Between the end head of a linear actuator and its motor flange, this part carries a NEMA 23 motor in line with the screw and encloses the coupling. Measured from the head's face and the screw's axis, it must clear a bearing retainer 37 mm across and a coupling 25 mm across that lies from 9.5 to 39.5 mm out; the motor's shaft, 20.6 mm long, comes through a 10 mm flange and must enter the coupling by at least 8 mm. Four M4 screws run from flange to head at (±15, ±19.5), 3 mm dowels at (±28, −5) line up both joints, and a hex key must reach the coupling's clamp screw, 34.5 mm out and 7 mm above the axis, from one side. The head is 66 mm wide and ends 24 mm below the axis. It works in dust and splashes, may be 75 mm wide, and 1,000 are made a year.

The length has a narrow window. The key's 8 mm hole reaches 38.5 mm out and needs metal beyond it; above 42.1 mm the shaft would enter the coupling by less than 8 mm. At 41.5 mm there is 3 mm of wall beyond the hole and 8.6 mm of grip.

The same section runs from end to end, so it is a length of hollow extrusion in 6063-T6, faced at both ends and anodised. It measures 65 × 54 mm, with 2.5 mm side walls and 4 mm above and below. Its underside lies 3 mm lower than the head's, so the bottom wall laps the head by only 1 mm; a wall under 3 mm would leave a gap there.

Ribs 9 mm wide grow from the top and bottom walls round the long screws, and clear the retainer by 1.6 mm. Ribs 7 mm wide on the sides give the dowels metal. Dowel holes are tight at the motor end and a slip fit at the head, so each joint comes apart.

An 8 mm hole in one side, 7 mm from the motor end, lets the key in. A standard plug closes it.

CAD program (CadQuery, mm):

```python
"""Motor housing.

x runs from the motor end, at 0, to the head's outer face, at 41.5; y and z count from the screw's axis, z upward.
HOUSING_X, COUPLING_X and KEY_HOLE_X count from the head's inner face instead, 16.5 mm beyond the outer one.
"""

import cadquery as cq

SIDES = (1, -1)
EDGE_BREAK = 0.3
M4_CLEAR = 4.5
DOWEL_D = 3
DOWEL_DEPTH = 6.5
DOWEL_TIGHT, DOWEL_SLIP = 2.98, 3.02  # reamed: each dowel is pressed into one piece and slips into the other
DRIVE_HEAD_T = 16.5
BEARING_T = 7
SHOULDER_T = 1
THRUST_END = SHOULDER_T + 2 * BEARING_T
HOUSING_L, HOUSING_W, HOUSING_H, HOUSING_R = 41.5, 65, 54, 1
HOUSING_WALL, HOUSING_ROOF = 2.5, 4
HOUSING_LINE_Y, HOUSING_LINE = 22, 0.4
HOUSING_SCREW = (15, 19.5)
HOUSING_BOSS = 9
HOUSING_SCREWS = [(s * HOUSING_SCREW[0], t * HOUSING_SCREW[1]) for s in SIDES for t in SIDES]
HOUSING_DOWEL, DOWEL_BOSS = (28, -5), 7
HOUSING_DOWELS = [(s * HOUSING_DOWEL[0], HOUSING_DOWEL[1]) for s in SIDES]
HOUSING_X = -DRIVE_HEAD_T - HOUSING_L
DRIVE_STUB = 10
COUPLING_L = 30
HUB_L = 10
COUPLING_X = -THRUST_END - DRIVE_STUB - 1  # its end toward the screw
PINCH_Z = 7
KEY_HOLE_D, KEY_HOLE_X = 8, COUPLING_X - COUPLING_L + HUB_L / 2  # reaches the motor hub's screw


def across(x, way=1):
    """The plane across the axis at x, facing +x or -x."""
    return cq.Workplane(cq.Plane(origin=(x, 0, 0), xDir=(0, way, 0), normal=(way, 0, 0)))


def dowel_holes(body, face, d):
    return (
        body.copyWorkplane(face)
        .pushPoints(HOUSING_DOWELS)
        .cskHole(d, DOWEL_D + 2 * EDGE_BREAK, 90, DOWEL_DEPTH)
    )


def housing_room():
    half_w, half_h = HOUSING_W / 2, HOUSING_H / 2
    screw_bosses = (
        across(0)
        .pushPoints([(s * HOUSING_SCREW[0], t * half_h) for s in SIDES for t in SIDES])
        .slot2D(2 * (half_h - HOUSING_SCREW[1]) + HOUSING_BOSS, HOUSING_BOSS, 90)
        .extrude(HOUSING_L)
    )
    dowel_bosses = (
        across(0)
        .pushPoints([(s * half_w, HOUSING_DOWEL[1]) for s in SIDES])
        .slot2D(2 * (half_w - HOUSING_DOWEL[0]) + DOWEL_BOSS, DOWEL_BOSS)
        .extrude(HOUSING_L)
    )
    return (
        across(0)
        .rect(HOUSING_W - 2 * HOUSING_WALL, HOUSING_H - 2 * HOUSING_ROOF)
        .extrude(HOUSING_L)
        .cut(screw_bosses)
        .cut(dowel_bosses)
        .edges("|X")
        .filter(
            lambda e: abs(e.Center().y) > half_w - HOUSING_WALL - 0.01
            or abs(e.Center().z) > half_h - HOUSING_ROOF - 0.01
        )
        .fillet(1.5)
    )


lines = (
    across(0)
    .pushPoints(
        [(s * HOUSING_W / 2, 0) for s in SIDES]
        + [(s * HOUSING_LINE_Y, HOUSING_H / 2) for s in SIDES]
    )
    .polygon(4, 2 * HOUSING_LINE)
    .extrude(HOUSING_L)
)
screw_holes = across(0).pushPoints(HOUSING_SCREWS).circle(M4_CLEAR / 2).extrude(HOUSING_L)
key_hole = (
    cq.Workplane("ZX", origin=(KEY_HOLE_X - HOUSING_X, HOUSING_W / 2, PINCH_Z))
    .circle(KEY_HOLE_D / 2)
    .extrude(-2 * HOUSING_WALL)
)

housing = (
    cq.Workplane("XY")
    .box(HOUSING_L, HOUSING_W, HOUSING_H, centered=(False, True, True))
    .edges("|X")
    .fillet(HOUSING_R)
    .cut(housing_room())
    .cut(lines)
    .cut(screw_holes)
)
housing = dowel_holes(housing, across(0, -1), DOWEL_TIGHT)
housing = dowel_holes(housing, across(HOUSING_L), DOWEL_SLIP)
housing = housing.cut(key_hole)

result = housing
```
